At 1,200 a year this is one of our more frequent castings: the seat for a pair of nested compression springs. Three go into each cylinder.

The outer spring is 308 mm outside with 34 mm wire, the inner one 230 mm with 26 mm wire. The inner spring is shorter, so its end stands 12 mm further in than the outer one's. Both must stay centred. The cylinder's bore is 320 mm.

Every plate presses onto a steel hub of 96.08 mm. Two of the three stand back to back. The third rests its back only on a collar 112 mm across. Design for that one. The springs push with up to 38 kN on the outer seat and 23 kN on the inner, once per stroke. Moisture can get in.

The collar supports the plate near its bore while the springs push far out, so the plate tries to dish. It needs depth in the middle, not at the rim. Ductile iron, sand-cast, gives that stepped shape with little to machine.

The rim is 296 mm across and 12 mm thick. The outer spring bends it beside the step with about 39 MPa. The step rises another 12 mm, sets the inner spring's height and centres the outer one. A spigot, 20 mm higher still, centres the inner spring. Both have 1.2 mm of play.

The inner corners at the feet of the step and the spigot have a radius of 3 mm. Sand doesn't cast them sharp, and the outer spring pulls at the step's corner with every stroke. With this radius the notch raises the rim's 39 MPa about 1.4 times, to 55 MPa. But the radius reaches further out than the 1.2 mm of play, so a spring with a sharp inner edge would stand on it. The springs' designer is therefore asked for a 3 mm chamfer on the inner edge of both ends of each spring. That clears the radius even where a spring lies against the wall.

So the middle is 44 mm deep. Taken as a ring that turns, it sees about 60 MPa at the bore from the springs. The press of 0.08 mm on the hub adds about 75 MPa of hoop tension. Together that is about 135 MPa, and common ductile iron yields at 250 MPa.

The back and the 96 mm bore are turned in one chucking, which keeps them square. The bore's last 7 mm are cast wider, as run-out for the tool. The spring faces stay as cast.

The model, in CadQuery:

```python
"""Spring plate."""

import cadquery as cq

STOCK = 3  # left on cast faces that are machined
LEAD = 0.8  # lead-in chamfer of seats

OUTER_SPRING = {"wire": 34, "outer": 308, "active_coils": 5.6, "free_length": 618}
INNER_SPRING = {"wire": 26, "outer": 230, "active_coils": 7.3, "free_length": 575}
SEAT_STEP, SEAT_TOP = 12, 32
SEAT_FOOT = 3  # radius at the feet of the step and the spigot; the springs' ends need a chamfer as large, to clear it
OUTER_GUIDE, INNER_GUIDE = (spring["outer"] / 2 - spring["wire"] - 1.2 for spring in (OUTER_SPRING, INNER_SPRING))

HUB_D = 96
PLATE_T = 12
PLATE_D = 296
PLATE_H = PLATE_T + SEAT_TOP

step = PLATE_T + SEAT_STEP
back_r = PLATE_D / 2 - 0.5 * STOCK / (PLATE_T + STOCK)  # the drafted rim, where the back is machined
hub_r, run_out = HUB_D / 2, HUB_D / 2 + 2

# Corners (r, z, radius) from the rim to the inner spring's spigot
corners = [
    (PLATE_D / 2 - 0.5, PLATE_T, 2),
    (OUTER_GUIDE, PLATE_T, SEAT_FOOT),
    (OUTER_GUIDE - 0.5, step, 2),
    (INNER_GUIDE, step, SEAT_FOOT),
    (INNER_GUIDE - 0.8, PLATE_H, 4),
]

# Its flat back lies on z = 0.
plate = (
    cq.Workplane("XZ")
    .polyline(
        [(hub_r + LEAD, 0), (back_r, 0)]
        + [(r, z) for r, z, _ in corners]
        + [(run_out, PLATE_H), (run_out, PLATE_H - 7), (hub_r, PLATE_H - 7), (hub_r, LEAD)]
    )
    .close()
    .revolve(360, (0, 0, 0), (0, 1, 0))
)

for r, z, radius in corners:
    plate = plate.edges("%CIRCLE").filter(lambda e: abs(e.radius() - r) < 0.01 and abs(e.Center().z - z) < 0.01).fillet(radius)

result = plate
```
